- Closes a wheel bearing's housing where the shaft passes through to the drive.
- Datum: the housing's face, with a 0.5 mm gasket on it.
- The housing's bore is 170. The bearing's outer ring, 170 across, lies 6.0 below the face and may float no more than 0.5 mm.
- Inside, the 80 mm shaft end of the bearing seat and its circlip turn up to 2 mm above the face.
- The shaft is 70 mm where it leaves; seal 70 x 90 x 10.
- Six M10 cap screws on a 196 circle; the housing is 224 across.
- Thrust from the bearing: 7.3 kN outward.
- The next part on the shaft begins 65 above the face.
- Grease inside, grinding dust outside. 120 a year.

The cover has to keep grease in and also stop the bearing from wandering. A spigot does the second job. It is 6.1 mm long, so with the gasket it ends 0.4 mm from the outer ring and lets it float. The thrust of 7.3 kN spreads over six screws, 1.2 kN each.

Grey iron is sand-cast with the hole in it, then turned. The hollow behind the spigot, 146 across and 9 deep, stays as cast and clears the circlip and shaft.

The flange is 220 across and 16 thick. Counterbores of 10.5 mm sink the screw heads and leave 5.5 mm under them. In the middle the cover rises to 23 mm, which gives the seal a seat 11 mm deep. A shoulder of 84 behind it stops the seal when it is pressed in.

The model, in build123d:

```python
"""Open cover. z = 0 is the flange's face on the gasket, 0.5 above the housing's face; z runs outward."""

from math import cos, hypot, radians, sin
from build123d import *

ROLLER_D = 170
LAND_D = 70
COVER_SEAL = (LAND_D, 90, 10)
COVER_D = 220
COVER_T = 16
COVER_BOSS_D = 168
COVER_ROOM_D = 146
COVER_ROOM = 9
COVER_SPIGOT = 6.1
COVER_SCREWS = 6
COVER_CIRCLE = 196
COVER_SINK = 10.5
COVER_SEAL_Z = 12
OPEN_COVER_H = 23
CLEARANCE = {3: 3.4, 4: 4.5, 5: 5.5, 6: 6.6, 8: 9, 10: 11, 12: 13.5, 16: 17.5, 20: 22}


def broken(corners):
    """Corners (x, y), (x, y, radius) or (x, y, -chamfer), with each chamfer worked out."""
    points = []
    for k, corner in enumerate(corners):
        if len(corner) == 3 and corner[2] < 0:
            for other in (corners[k - 1], corners[(k + 1) % len(corners)]):
                share = -corner[2] / hypot(other[0] - corner[0], other[1] - corner[1])
                points.append((corner[0] + (other[0] - corner[0]) * share, corner[1] + (other[1] - corner[1]) * share))
        else:
            points.append(corner)
    return points


def outline(corners, plane=Plane.XY):
    points = broken(corners)
    with BuildSketch(plane) as sketch:
        Polygon(*[p[:2] for p in points], align=None)
        for x, y, radius in (p for p in points if len(p) == 3):
            fillet(sketch.vertices().sort_by_distance((x, y, 0))[0], radius)
    return sketch.sketch


def section(corners):
    """Half section (radius, z) of a round piece."""
    return outline(corners, Plane.XZ)


def ring_of(circle, count, start=0, about=(0, 0)):
    angles = [radians(start + 360 * k / count) for k in range(count)]
    return [(about[0] + circle / 2 * cos(a), about[1] + circle / 2 * sin(a)) for a in angles]


COVER_PLACES = ring_of(COVER_CIRCLE, COVER_SCREWS, 15)
COVER_SPIGOT_D = ROLLER_D - 0.1
COVER_HOLLOW = [(COVER_ROOM_D / 2 - 1, COVER_ROOM, 4), (COVER_ROOM_D / 2, -COVER_SPIGOT)]  # as cast


def cover_section(height, middle):
    return [*middle, *COVER_HOLLOW, (COVER_SPIGOT_D / 2, -COVER_SPIGOT, -1), (COVER_SPIGOT_D / 2, 0),
            (COVER_D / 2, 0), (COVER_D / 2, COVER_T, -1.5), (COVER_BOSS_D / 2 + 3, COVER_T), (COVER_BOSS_D / 2, height)]


OPEN_COVER_SECTION = cover_section(OPEN_COVER_H, [(COVER_SEAL[1] / 2, OPEN_COVER_H, -0.8), (COVER_SEAL[1] / 2, COVER_SEAL_Z),
                                                  (LAND_D / 2 + 7, COVER_SEAL_Z), (LAND_D / 2 + 7, COVER_ROOM)])
COUNTERBORE_D = 17.5
corners = OPEN_COVER_SECTION

with BuildPart() as part:
    revolve(section(corners), Axis.Z)
    with Locations(*[(x, y, COVER_T) for x, y in COVER_PLACES]):
        CounterBoreHole(CLEARANCE[10] / 2, COUNTERBORE_D / 2, COVER_SINK)

result = part.part
```
